Each corner of our wheeled treatment unit needs an arm that carries a castor outside the base. Take the castor's swivel axis as datum, with "inward" along the corner's diagonal. The arm lies flat under the base's 6 mm steel floor, whose rounded corner begins 36 mm inward. The floor has two M6 threads, 76 mm inward and 27 mm to each side of the diagonal. Under the arm, on the datum axis, sits a 15 mm round mild-steel boss for the castor's stem; it has to become one piece with the arm.

Worst case, the whole 18 kg unit lands on one castor, and the wheel touches the ground 20 mm further out than its axis. Sills and bed legs will add knocks, so leave a factor of three. Floors are mopped daily, and feet pass close by. We need 800 a year.

The load is 18 × 9.81 = 177 N, acting 36 + 20 = 56 mm from the floor's edge, where bending peaks: about 10 N m. A flat plate of 6 mm S235 is 50 mm wide there, so the stress is 10,000 / 300 = 33 MPa. Three times that for knocks is still under half the yield of 235 MPa.

Flat plate needs only laser cutting, and mild steel lets the boss be welded on. The outline is a triangle that follows the load: 80 mm wide near the heel and a 14 mm radius round the castor axis. That radius leaves 6.5 mm round the boss for the weld and no point to catch a foot.

Two 6.6 mm holes take the M6 screws, with about 6 mm of steel outside them and the heel 20 mm behind. The plate is tumbled to take off the cut edge, then powder-coated together with the boss.

The part in CadQuery (millimetres):

```python
"""Outrigger."""

from math import asin, atan2, hypot, sin
import cadquery as cq

PLATE = 6
CLEARANCE = {3: 3.4, 4: 4.5, 5: 5.5, 6: 6.6, 8: 8.4}
OUTRIGGER_L, OUTRIGGER_W, OUTRIGGER_TIP = 96, 84, 14
OUTRIGGER_BOLTS = [(-76, -27), (-76, 27)]

half = OUTRIGGER_W / 2
flare = atan2(half, OUTRIGGER_L) - asin(OUTRIGGER_TIP / hypot(half, OUTRIGGER_L))

result = (
    cq.Workplane("XY")
    .polyline([(OUTRIGGER_TIP / sin(flare), 0), (-OUTRIGGER_L, half), (-OUTRIGGER_L, -half)])
    .close()
    .extrude(PLATE)
    .edges("|Z and >X")
    .fillet(OUTRIGGER_TIP)
    .edges("|Z and <X")
    .fillet(6)
    .faces(">Z")
    .workplane(origin=(0, 0, 0))
    .pushPoints(OUTRIGGER_BOLTS)
    .hole(CLEARANCE[6])
)
```
